Two horizontal pipes, one above and one below, feed oil to the 15 flat elements of a transformer's radiator and carry it on the tank. Measured from the flange that closes on one end, the elements' middles lie at 37 mm and then every 45 mm, and a plug fills the last 15 mm before the outer end at 703 mm. The elements are notched for a pipe of 88.9 mm. Inside they are open 8 mm wide, from 22 mm off the pipe's axis onward; the first and last are open only 4 mm, on the side that faces the others. A vent socket of 20 mm enters at 675 mm, opposite the elements. Each pipe carries 1.1 kN, centred 350 mm out, and 50 kPa of hot oil. 2,400 are needed a year.

Oil must pass into each element while the pipe stays one beam, so I cut slots across one side of a standard tube and leave lands between them. Mild steel tube, 88.9 x 2.9, is sawn to 703 and slotted straight across.

Each slot is as wide as its element's oil room: 8 mm, or 4 at the two ends. The cut goes 15 deep, so its floor lies 29.5 from the axis. That is inside the zone where the element has its full width. The lands are 37 long.

The slotted section is the weak one. If the pipe carried its share alone, 1.1 kN acting 313 beyond the first slot gives 344 N m. On a section modulus of about 7,300 mm3 that is 47 MPa, which mild steel bears easily.

The vent's hole is 20.2, drilled opposite the slots, and ends 3 short of the plug. The free end's outer edge is broken by 0.5.

The model, in CadQuery:

```python
"""Header. Along z from the flange. The side toward -y is left as lands between the elements' slots; the hole for the vent socket is toward +y."""

import math

import cadquery as cq

EDGE = 1
PLATE_BREAK = 0.5
TANK_W = 730
PANEL_PITCH = 45
PANELS = 15
PANEL_X = 440
PILLOW_H = 4
HEADER_D, HEADER_WALL, HEADER_END, SLOT_DEPTH = 88.9, 2.9, 1106, 15
SEAT_T = 26
SEAT_FLANGE_T = 12
HEADER_START = TANK_W / 2 + SEAT_T + SEAT_FLANGE_T
HEADER_L = HEADER_END - HEADER_START
PLUG_SOCKET_D = 20
PLUG_S, PLUG_HOLE = HEADER_L - 28, PLUG_SOCKET_D + 0.2


def header_slots():
    """Where each element's slot begins and ends; the outer elements have one pressed half only."""
    middles = [PANEL_X - HEADER_START + i * PANEL_PITCH for i in range(PANELS)]
    return [(s - PILLOW_H * (s > middles[0]), s + PILLOW_H * (s < middles[-1])) for s in middles]


def land(start, end):
    """The part of the tube's wall below the slot floor, from start to end along z."""
    return (
        cq.Workplane("XY", origin=(0, 0, start))
        .moveTo(-outer_x, slot_floor)
        .threePointArc((0, -outer_r), (outer_x, slot_floor))
        .lineTo(inner_x, slot_floor)
        .threePointArc((0, -inner_r), (-inner_x, slot_floor))
        .close()
        .extrude(end - start)
    )


outer_r, inner_r = HEADER_D / 2, HEADER_D / 2 - HEADER_WALL
slot_floor = -(HEADER_D / 2 - SLOT_DEPTH)
outer_x = math.sqrt(outer_r**2 - slot_floor**2)
inner_x = math.sqrt(inner_r**2 - slot_floor**2)
edges = [0, *sum(header_slots(), ()), HEADER_L]

end_chamfer = (
    cq.Workplane("XZ")
    .polyline([
        (HEADER_D / 2 - PLATE_BREAK, HEADER_L),
        (HEADER_D / 2 + EDGE, HEADER_L - PLATE_BREAK - EDGE),
        (HEADER_D / 2 + EDGE, HEADER_L),
    ])
    .close()
    .revolve(360, (0, 0, 0), (0, 1, 0))
)
plug_hole = cq.Workplane("XZ", origin=(0, 0, PLUG_S)).circle(PLUG_HOLE / 2).extrude(-HEADER_D)
below_floor = cq.Workplane("XY", origin=(0, slot_floor - HEADER_D, 0)).box(
    2 * HEADER_D, HEADER_D, HEADER_L, centered=(True, False, False)
)

header = (
    cq.Workplane("XY")
    .circle(outer_r)
    .circle(inner_r)
    .extrude(HEADER_L)
    .cut(plug_hole)
    .cut(below_floor, clean=False)
)
# each land keeps faces of its own
for start, end in zip(edges[::2], edges[1::2]):
    header = header.union(land(start, end), clean=False)

result = header.cut(end_chamfer, clean=False)
```
